Users of a handling robot strap a 22 mm conduit for their own hoses along its arm. At two places, 400 pieces a year in all, a part is needed between the arm and a pair of bought saddle clamps, to give the clamps an even, painted seat. From the middle of each place, with x away from the nearest joint, the casting has M5 threads at (10, ±25), (−22, ±20) and (32, ±20). The last four also take the clamps' screws. The cast floor is flat and at least 70 mm wide, and at the tighter place it ends in a half-round of 40.7 mm radius struck 14 mm ahead of the middle and 3 mm to one side. Beyond the floor's end the casting rises steeply, by about 40 mm at this place and 49 mm at the other, and between the two places the arm's highest points lie 49 and 58 mm above these floors. Loads are a few kilograms of conduit, shaken as the arm swings.

A flat seat with six holes calls for sheet metal. I take 1.9 mm DC01 steel, laser cut and painted: no tooling, no bend, and the cutter makes any outline.

The conduit sets the plate's height. With the sheet on the cast floor, the recess wall would top the seat by about 38 mm at the tighter place and 47 mm at the other, and the conduit would run into it. So the plate stands on bought steel M5 standoffs under all six holes, 50 mm long at the tighter place and 60 mm at the other, each with an 8 mm stud below and a thread above. The seat lies 51.9 and 61.9 mm above the floors, about 3 and 4 mm higher than the arm's highest points.

The sheet is carried at every screw, so it hardly bends, and thin sheet is enough. Two screws hold it by itself at (10, ±25), so the clamps can be opened without the plate coming loose. The clamps' four screws pass through it into their own standoffs, which hand the conduit's pull on to the casting. The standoffs are set with thread locker, so that they stay when a screw is undone. If 5 kg of conduit is shaken at 3 g, half of its 147 N comes on each place, or 12 N on each standoff. At 60 mm that is 0.74 N m, about 116 MPa in the stud's 4.0 mm core, a third of what free-cutting steel bears before it yields.

It is 68 mm wide and 88 mm long. Toward the half-round end, where the holes stand only 40 mm apart, it tapers to 50 mm. All its corners are rounded, because the sheet stands above the arm's back, where hands and hoses pass.

At the joint's end the sheet stops flat at x = −46. A lip bent up there to 14 mm would stiffen it, but would stand 12 mm above the clamps' seat, right across the conduit's way. The model below is the plate alone, without its standoffs.

The part in CadQuery (millimetres):

```python
"""Bracket. Carries two saddles for a dress pack; a flat plate on standoffs, above the arm's back."""

import cadquery as cq

CLEAR = {3: 3.4, 4: 4.5, 5: 5.5, 6: 6.6, 8: 9, 10: 11, 12: 13.5, 16: 18}
BRACKET_L, BRACKET_W, BRACKET_NOSE, BRACKET_T = 92, 68, 46, 1.9
SADDLES = (-22, 32)
SADDLE_SPAN = 40
BRACKET_SCREWS = [(10, 25), (10, -25)]
SADDLE_SCREWS = [(x, y) for x in SADDLES for y in (SADDLE_SPAN / 2, -SADDLE_SPAN / 2)]


def bracket_outline(back):
    half, nose, end = BRACKET_W / 2, BRACKET_NOSE / 2, BRACKET_L / 2 - 4
    return [(back, -half), (16, -half), (end, -nose - 2), (end, nose + 2), (16, half), (back, half)]


back, t = -BRACKET_L / 2, BRACKET_T
bracket = (
    cq.Workplane("XY")
    .polyline(bracket_outline(back))
    .close()
    .extrude(t)
    .edges("|Z and (not >X)")
    .fillet(8)
    .edges("|Z and >X")
    .fillet(6)
)
# Under each hole stands an M5 standoff: 50 long at the tighter place, 60 at the other
bracket = (
    bracket.faces(">Z")
    .workplane(origin=(0, 0, t))
    .pushPoints(BRACKET_SCREWS + SADDLE_SCREWS)
    .hole(CLEAR[5])
)

result = bracket
```
